This shaft links a corkscrew's knob, worm and two lifting levers. It must spin freely past the levers, yet be raised by them. Heights are from its lower end.
- Two toothed hubs face each other, centres 17.8 mm from the axis: pitch radius 13.75 mm, tip radius 15 mm, tooth spacing 6.28 mm, pressure angle 14.5°, teeth 2.9 mm thick at the pitch line. Their centres pass from height 31.8 to 58 mm; at 34.5 mm both present a gap.
- The guide in the body is 10.85 mm across.
- The worm's flat tang, 5.9 × 1.2 mm and 13 mm long, enters the lower end. A 2.5 × 10 mm pin crosses it at height 9.5 mm.
- A plastic knob, 57.5 × 23.5 × 11.5 mm, is moulded on, centred at 85 mm, its neck ending at 71.5 mm. Its plastic should stay under 4.5 mm thick over the grip.
- Loads: 600 N pull, 3 N·m twist.
- Bright finish; 200,000 a year.

Teeth that work at every angle of spin are rings. Seven of them, 10.6 mm across and 3 mm wide at the pitch line, cover the hubs' whole travel and run in the guide with 0.25 mm of play.

At this volume I die cast the shaft in zinc, lying in the parting, and chrome it. The rings' 14.5 degree flanks give the draft. The core is 5.2 mm: 600 N makes 28 MPa, and 3 N·m makes 109 MPa of shear, which is near what zinc will take.

Below the rings a journal 10.5 mm long steadies the shaft and is wide enough to hold the whole cross pin. The socket is a 4 mm hole with two grooves, nearly without draft, that grip the tang's edges. The end round it is 8 mm square, which leaves about 1 mm of wall beside the tang.

At the top a flat oval paddle, 50 × 17 × 5 mm, carries the knob's torque. It leaves about 2 to 4 mm of plastic over it, and two 3 mm holes key the moulding.

The part in FreeCAD (millimetres):

```python
"""Rack: x = 0 at its lower end; heights in the brief run along -x."""

import FreeCAD as App
import Part
from FreeCAD import Vector
from math import pi, radians, tan

DRAFT = 1
SLOPE = tan(radians(DRAFT))
PIVOT_X = 13.5
PIVOT_Y = 17.8
MODULE, PITCH_R, PRESSURE_ANGLE = 2, 13.75, 14.5
PITCH = pi * MODULE
RACK_X, RACK_L = 48, 71.5
RING_D, CORE_D, RING_W, COLLAR_L = 10.6, 5.2, 3, 6.5  # RING_W on the pitch line
RING_R, CORE_R = 0.3, 0.4
RINGS = range(-4, 3)  # counted from the pivots
END_W, END_R, END_L = 8, 1.2, 6.5
JOURNAL_L = 10.5  # runs in the body's guide
SOCKET_D, GROOVE_DRAFT = 4, 0.2  # a cored hole with two grooves, which take the edges of the worm's tang
PIN_D = 2.5
PIN_X = -9.5
PADDLE = (50, 17, 5, 1.5)  # carries the knob: length, height, thickness, thickness at the tips
STEM_W, STEM_T, STEM_TOP = 9.5, 3.2, -9  # a flat neck from the collar through the paddle
KEY_D, KEY_Y = 3, 13  # holes that key the knob
KNOB_NECK_X = 13.5
PADDLE_X = -RACK_L - KNOB_NECK_X
WIRE_D = 3
FLAT_T = 0.4 * WIRE_D
FLAT_W = 1.96 * WIRE_D
TANG_L = 13


def oval(length, height, thickness, tip):
    """The upper half of an ellipse with drafted sides and domed faces."""
    lean = thickness * SLOPE
    sections = []
    for z, inset in ((0, 0), (thickness, 2 * lean)):
        ellipse = Part.Ellipse(
            Vector(0, length / 2 - inset, z),
            Vector(-(height / 2 - inset), 0, z),
            Vector(0, 0, z),
        )
        sections.append(Part.Wire(ellipse.toShape()))
    lens = Part.makeLoft(sections, True)
    crown = (thickness - tip) / 2
    dome_r = (length**2 / 4 + crown**2) / (2 * crown)
    dome = Part.makeSphere(dome_r, Vector(0, 0, thickness / 2 - dome_r), Vector(0, -1, 0))
    return lens.common(dome)


def rack_tang():
    """The paddle and its stem, about the middle of the knob."""
    paddle = oval(*PADDLE)
    paddle = paddle.fuse(paddle.mirror(Vector(0, 0, 0), Vector(0, 0, 1)))

    x, r = KNOB_NECK_X, STEM_T / 2
    y = STEM_W / 2 - r
    outline = Part.Wire([
        Part.LineSegment(Vector(x, -y, r), Vector(x, y, r)).toShape(),
        Part.Arc(Vector(x, y, r), Vector(x, y + r, 0), Vector(x, y, -r)).toShape(),
        Part.LineSegment(Vector(x, y, -r), Vector(x, -y, -r)).toShape(),
        Part.Arc(Vector(x, -y, -r), Vector(x, -y - r, 0), Vector(x, -y, r)).toShape(),
    ])
    stem = Part.Face(outline).extrude(Vector(STEM_TOP - KNOB_NECK_X, 0, 0))

    tang = paddle.fuse(stem)
    for key_y in (KEY_Y, -KEY_Y):
        tang = tang.cut(Part.makeCylinder(KEY_D / 2, 2 * PADDLE[2], Vector(0, key_y, -PADDLE[2])))
    return tang


def rack_socket():
    """The hole for the worm's tang."""
    flare = 2 * TANG_L * tan(radians(GROOVE_DRAFT))
    half_bore = Part.makePolygon([
        Vector(-TANG_L, 0, 0),
        Vector(-TANG_L, SOCKET_D / 2 - TANG_L * SLOPE, 0),
        Vector(0, SOCKET_D / 2, 0),
        Vector(0, 0, 0),
        Vector(-TANG_L, 0, 0),
    ])
    bore = Part.Face(half_bore).revolve(Vector(0, 0, 0), Vector(1, 0, 0), 360)
    sections = []
    for x, growth in ((-TANG_L, 0), (0, flare)):
        y, z = (FLAT_W + growth) / 2, (FLAT_T + growth) / 2
        sections.append(Part.makePolygon([
            Vector(x, -y, -z),
            Vector(x, y, -z),
            Vector(x, y, z),
            Vector(x, -y, z),
            Vector(x, -y, -z),
        ]))
    grooves = Part.makeLoft(sections, True)
    return bore.fuse(grooves).removeSplitter()


def rack_casting():
    """Collar, rings, journal, square end and paddle, still solid."""
    rise, lean = tan(radians(PRESSURE_ANGLE)), tan(radians(2 * DRAFT))
    root, crest = CORE_D / 2, RING_D / 2
    root_w = RING_W + 2 * rise * (PIVOT_Y - PITCH_R - CORE_D / 2)
    crest_w = root_w - 2 * rise * (crest - root)
    collar_x = COLLAR_L - RACK_L
    journal_x = -END_L - JOURNAL_L

    profile = [
        (-RACK_L, 0),
        (-RACK_L, crest),
        (collar_x - crest * lean, crest),
        (collar_x - root * lean, root),
    ]
    for k in RINGS:
        x = PIVOT_X - RACK_X + k * PITCH
        profile += [
            (x - root_w / 2, root),
            (x - crest_w / 2, crest),
            (x + crest_w / 2, crest),
            (x + root_w / 2, root),
        ]
    profile += [
        (journal_x + root * lean, root),
        (journal_x + crest * lean, crest),
        (-END_L - crest * lean, crest),
        (-END_L, 0),
    ]
    outline = Part.makePolygon([Vector(x, y, 0) for x, y in profile + profile[:1]])
    body = Part.Face(outline).revolve(Vector(0, 0, 0), Vector(1, 0, 0), 360)
    # the full circles at the foot of each flank
    root_edges = [
        e for e in body.Edges
        if len(e.Vertexes) == 1 and abs(e.Vertexes[0].Y - root) < 1e-6
    ]
    body = body.makeFillet(CORE_R, root_edges)

    end_l = END_L + RING_R
    square_end = Part.makeBox(end_l, END_W, END_W, Vector(-end_l, -END_W / 2, -END_W / 2))
    long_edges = [
        e for e in square_end.Edges
        if abs(e.Vertexes[0].X - e.Vertexes[1].X) > 1e-6
    ]
    square_end = square_end.makeFillet(END_R, long_edges)
    return body.fuse(square_end).fuse(rack_tang().translated(Vector(PADDLE_X, 0, 0)))


casting, socket = rack_casting(), rack_socket()
pin = Part.makeCylinder(PIN_D / 2, 2 * RING_D, Vector(PIN_X, 0, -RING_D))

result = casting.cut(socket).cut(pin)
Part.show(result)
```
